Holds a touch pad over the ball of the right thumb, on a link of a measuring chain. Origin on the link's root pin, in the plate's mid-plane; x along the link, y toward the nail, z negative on the pad's side; mm.

- Link: plate face at z −1.52, 7 wide, with clearance holes for 1.6 mm screws at x 12.5 and 18, y 0.
- Touch pad: its seat is centred on (14, −12.5, −10) and faces along (0.24, −0.39, −0.89). The silicone skin has a skirt 17 by 13 and 1.6 deep, with a 0.3 bead round its lower half. Above the skirt a three-cornered cushion, about 30.5 by 27, lies on the seat. Two 0.8 mm leads arrive side by side along the skirt's long axis.
- Root encoder: 9 across round the origin, out to z −9.8.
- The next link lies on the plate's other side, from z 12.3 on. On the left thumb, whose carrier is this one's mirror image, it folds in under the carrier, to 1.8 past the plate's mid-plane.
- Load: 25 N on the pad.
- One a pair, 100 a year.

The pad's face is tilted about 28° to the link and has an undercut pocket. At 100 a year, powder-printed PA12 makes both without a mould.

The body is a rounded three-cornered block 7 mm thick under the pad. It is cut off flat at z −2.3. The mirrored carrier of the left thumb needs this: there the folding link passes with 0.5 mm to spare. Only a foot, 9.5 by 5 mm, goes on down to the plate, over its two screws. The body's edge stays about 6 mm from the root pin's axis, and so clears the root encoder by 1.5 mm; the program's round cut of 5.5 mm radius takes nothing off.

A 25 N push acts about 12.5 mm to the side of the foot. Across the foot, less its screw holes, that gives 25 × 12.5 / 30 = 10 MPa, which PA12 bears easily.

The pocket is 1.6 mm deep. Its rim is 0.5 mm tighter all round than the space below, so the skin's bead snaps in under it. A groove 2.1 mm wide leads the two wires in behind the board. Two 0.8 mm wires would fill a groove of 1.6 mm and leave no play for printed nylon; 2.1 mm leaves 0.25 mm a side.

The part in OpenSCAD (millimetres):

```openscad
// Thenar carrier right.

$fn = 96;

EYE_R = 4.5;
PIN_END = 4.6;
LID_TOP = 9.8;
SMALL_PILOT = 1.2;
SHEET = 3.04;
PLAY = 0.25;  // twice this is left free beside moving parts
SIDE = 13.8;
THUMB_CRANK = 11;
THENAR_SCREWS = [[12.5, 0], [18, 0]];
THENAR_FOOT = [9.5, 5];
TOUCH = [15, 11];  // length, width
TOUCH_R = 2;
POCKET = 1.6;
SKIRT = 1;
SKIRT_SQUEEZE = 0.2;
BEAD = 0.3;
GROOVE_W = 2.1;  // two 0.8 leads side by side, with 0.25 of play a side
GROOVE_D = 1;
THENAR_CORNERS = [[-25, 13], [16, 7.5], [4.5, -21.5]];
THENAR_R = 5;
THENAR_T = 7;
THENAR_EDGE = 1;
THENAR_AT = [14, -12.5, 10];
THENAR_TILT = [24, 14, -68];
THENAR_GROOVE = 18.5;
THENAR_HOLE = [-2.5, 10];
eps = 0.01;

function unit(v) = v / norm(v);

// Centre of a circle of radius r that touches both sides of the corner p, between a and b.
function corner_centre(a, p, b, r) =
    let (u = unit(a - p), v = unit(b - p))
    p + (u + v) * r / abs(cross(u, v));

module rounded_rectangle(size, r) {
    offset(r = r) square([size[0] - 2 * r, size[1] - 2 * r], center = true);
}

module round_board(by = 0) {
    rounded_rectangle([TOUCH[0] + 2 * by, TOUCH[1] + 2 * by], TOUCH_R + by);
}

// Takes a touch board and the skirt of its skin below the face z = 0, and the lead in a groove behind them, along x.
module board_pocket(groove) {
    depth = POCKET + GROOVE_D;
    // the rim reaches over the skirt's bead
    translate([0, 0, -POCKET])
        linear_extrude(POCKET / 2) round_board(SKIRT + BEAD);
    translate([0, 0, -POCKET / 2 - eps])
        linear_extrude(POCKET / 2 + 2 * eps) round_board(SKIRT - SKIRT_SQUEEZE);
    translate([-TOUCH[0] / 4, -(TOUCH[1] - 3) / 2, -depth])
        cube([TOUCH[0] / 2, TOUCH[1] - 3, depth + eps]);
    translate([-groove, -GROOVE_W / 2, -depth])
        cube([groove, GROOVE_W, depth + eps]);
}

// On the thumb's first link.
module thenar_pad() {
    translate(THENAR_AT)
        rotate([THENAR_TILT[0], 0, 0])
            rotate([0, THENAR_TILT[1], 0])
                rotate([0, 0, THENAR_TILT[2]])
                    children();
}

// One corner of the block, with its lower edge rounded.
module thenar_corner() {
    rotate_extrude()
        polygon(concat(
            [[0, 0], [0, -THENAR_T]],
            [for (a = [-90:5:0])
                [THENAR_R - THENAR_EDGE + THENAR_EDGE * cos(a),
                 -THENAR_T + THENAR_EDGE + THENAR_EDGE * sin(a)]],
            [[THENAR_R, 0]]
        ));
}

module thenar_block() {
    hull()
        for (i = [0:2])
            translate(corner_centre(THENAR_CORNERS[(i + 2) % 3], THENAR_CORNERS[i],
                                    THENAR_CORNERS[(i + 1) % 3], THENAR_R))
                thenar_corner();
}

// Lies on the ball of the thumb, and stands with a foot on the thumb's first link. On the left hand the next link folds in under it; the right carrier is its mirror image.
module thenar_carrier_left() {
    difference() {
        union() {
            intersection() {
                thenar_pad() thenar_block();
                translate([-50, -50, THUMB_CRANK + PIN_END + 2 * PLAY - SIDE])
                    cube([100, 100, 50]);
            }
            translate([(THENAR_SCREWS[0][0] + THENAR_SCREWS[1][0]) / 2, 0, SHEET / 2])
                linear_extrude(THENAR_AT[2]) rounded_rectangle(THENAR_FOOT, 2);
        }
        cylinder(r = EYE_R + 1, h = 2 * (LID_TOP + 2 * PLAY), center = true);
        thenar_pad() board_pocket(THENAR_GROOVE);
        // a small hole in the side wall
        thenar_pad()
            translate([THENAR_HOLE[0], THENAR_HOLE[1], -THENAR_T / 2])
                rotate([90, 0, 0])
                    cylinder(r = 0.75, h = 3, center = true);
        for (p = THENAR_SCREWS)
            translate([p[0], p[1], SHEET / 2 - eps])
                cylinder(r = SMALL_PILOT / 2, h = 4.6 + eps);
    }
}

mirror([0, 0, 1]) thenar_carrier_left();
```
